This piece carries a robot joint's rotation to the next module. Peak torque is 70 Nm, with up to 70 Nm of tilt. 500 a year.

Heights start at the top of the output bearing's inner ring (bore Ø40, contact up to Ø47). The hub below has a Ø20.97 nose 3 high, six M4 threads on Ø31, the first at 0°, for 12.9 screws at 4.5 Nm, and two Ø3 dowels at radius 17, at 21° and 219°. The fixed clamp ring around has a Ø57 bore, with screw heads up to 8 on Ø73. A seal lip, Ø80 to Ø84, runs against a face at 8.8.

The next module meets at 20.5. It has a Ø46 H7 bore, 9.7 deep, and holes for Ø4 pins at radius 27, ±100°. The coupling ring grips a Ø70 rim, 4 thick, with a 15° flank and a Ø63 neck that ends 9.8 below the joint face. A Ø38 contact board lies 5.1 below the joint face, with M2.5 screws at y = 15.5 and −14. Cables pass in a Ø21 grommet.

Nearly every interface is round and shares one axis, so the part is turned from bar and then drilled. The screws decide the alloy. 4.5 Nm gives each M4 about 5.6 kN, and under a 7 mm head that is 250 MPa. 7075 has ample margin there; 6061 would be near its yield.

From the bearing up, a Ø47 foot presses on the inner ring and widens to a Ø52 waist, 2.5 mm clear of the clamp ring. Above the screw heads, with 0.8 mm to spare, a Ø84 disc gives the seal its running face.

The joint side carries the rim, its flank and an 8 mm spigot with a groove for an O-ring. The spigot is hollow: a Ø40 recess holds the contact board and hides the six screw heads under it. The Ø21 bore takes hub nose and grommet.

The Ø4 pin holes are reamed 3.98 for a press fit. The dowel holes are 3.03, so the flange slides on and comes off.

CAD program (CadQuery, mm):

```python
"""Output flange. The top of the bearing's inner ring, from which the brief counts heights, lies at z = 36.5 here."""

import math
import cadquery as cq

OUT = 57
RIM_R, RIM_T, NECK_R, NECK_T, FLANK = 35, 4, 31.5, 9.8, 15
PILOT_R = 23
PILOT_H = 8
PILOT_LEAD = 1.2
RECESS_R = 20
WAY_R = 10.5
MALE_T = 5.1
PILOT_GROOVE_R, PILOT_GROOVE_Z, GROOVE_W = 21.8, 1.8, 2
PIN_CIRCLE_R = 27
PIN_ANGLE = 100
PIN_SEAT = 8
LINK_BOARD_SCREWS = [(0, 15.5), (0, -14)]  # unlike, so that the board goes in one way only
SLIP = 0.015
CLAMP_BORE_R = 28.5
LIP_R, LIP_Z = 42, 45.3
ROLLER_Z = 26.5
ROLLER_W = 10
ROLLER_SHOULDER_R = 23.5
HUB_PIN_R = 17
HUB_PIN_ANGLES = (21, 219)
FLANGE_PIN_HOLE = 3.03
PITCH = {2: 0.4, 2.5: 0.45, 3: 0.5, 4: 0.7, 5: 0.8, 6: 1, 8: 1.25}
CLEAR = {2: 2.4, 2.5: 2.9, 3: 3.4, 4: 4.5, 5: 5.5, 6: 6.6, 8: 9}


def circle(count, radius, start=0):
    return [(radius * math.cos(a), radius * math.sin(a)) for a in (math.radians(start + 360 * k / count) for k in range(count))]


def up(z):
    """The face at z that looks along +z."""
    return cq.Workplane("XY", origin=(0, 0, z))


PINS = [circle(1, PIN_CIRCLE_R, side * PIN_ANGLE)[0] for side in (1, -1)]
FLANGE_SCREWS = circle(6, 15.5)
HUB_PINS = [circle(1, HUB_PIN_R, a)[0] for a in HUB_PIN_ANGLES]
FLANGE_SEAT = OUT - MALE_T - 4.4


def flank_t(r):
    """How far the coupling's flank lies from the joint face at radius r."""
    return RIM_T + (RIM_R - r) * math.tan(math.radians(FLANK))


FLOOR = OUT - MALE_T
PILOT_TOP = OUT + PILOT_H
GROOVE_TOP = OUT + PILOT_GROOVE_Z + GROOVE_W / 2
GROOVE_BOTTOM = OUT + PILOT_GROOVE_Z - GROOVE_W / 2
SPIGOT_R = PILOT_R - SLIP
ROLLER_TOP = ROLLER_Z + ROLLER_W

OUTPUT_FLANGE = [
    # From the cable way over the spigot and the rim to the end of the neck.
    (WAY_R, FLOOR - 0.5),
    (WAY_R + 0.5, FLOOR),
    (RECESS_R, FLOOR),
    (RECESS_R, PILOT_TOP - 0.3),
    (RECESS_R + 0.3, PILOT_TOP),
    (SPIGOT_R - PILOT_LEAD, PILOT_TOP),
    (SPIGOT_R, PILOT_TOP - PILOT_LEAD),
    (SPIGOT_R, GROOVE_TOP),
    (PILOT_GROOVE_R, GROOVE_TOP),
    (PILOT_GROOVE_R, GROOVE_BOTTOM),
    (SPIGOT_R, GROOVE_BOTTOM),
    (SPIGOT_R, OUT),
    (RIM_R - 0.4, OUT),
    (RIM_R, OUT - 0.4),
    (RIM_R, OUT - RIM_T),
    (NECK_R, OUT - flank_t(NECK_R)),
    (NECK_R, OUT - NECK_T),
    # The lip and the underside.
    (LIP_R, OUT - NECK_T),
    (LIP_R, LIP_Z + 0.3),
    (LIP_R - 0.3, LIP_Z),
    (CLAMP_BORE_R - 2.5, LIP_Z),
    (CLAMP_BORE_R - 2.5, ROLLER_TOP + 3.5),
    (ROLLER_SHOULDER_R, ROLLER_TOP + 1),
    (ROLLER_SHOULDER_R, ROLLER_TOP),
    (WAY_R + 0.5, ROLLER_TOP),
    (WAY_R, ROLLER_TOP + 0.5),
]

flange = cq.Workplane("XZ").polyline(OUTPUT_FLANGE).close().revolve(360, (0, 0), (0, 1))

# Reamed pin seats in the joint face, each with its deeper core hole
flange = (
    flange.copyWorkplane(up(OUT))
    .pushPoints(PINS)
    .hole(3.98, PIN_SEAT)
    .pushPoints(PINS)
    .hole(3.8, PIN_SEAT + 0.8)
)

# Threads for the link board, screw holes and hub pins in the recess floor
result = (
    flange.copyWorkplane(up(FLOOR))
    .pushPoints(LINK_BOARD_SCREWS)
    .hole(2.5, 5.3)
    .pushPoints(LINK_BOARD_SCREWS)
    .hole(2.5 - PITCH[2.5], 5.3 + 1.6 * PITCH[2.5] + 0.2)
    .pushPoints(FLANGE_SCREWS)
    .cboreHole(CLEAR[4], 7.5, FLOOR - FLANGE_SEAT)
    .pushPoints(HUB_PINS)
    .hole(FLANGE_PIN_HOLE)
)
```
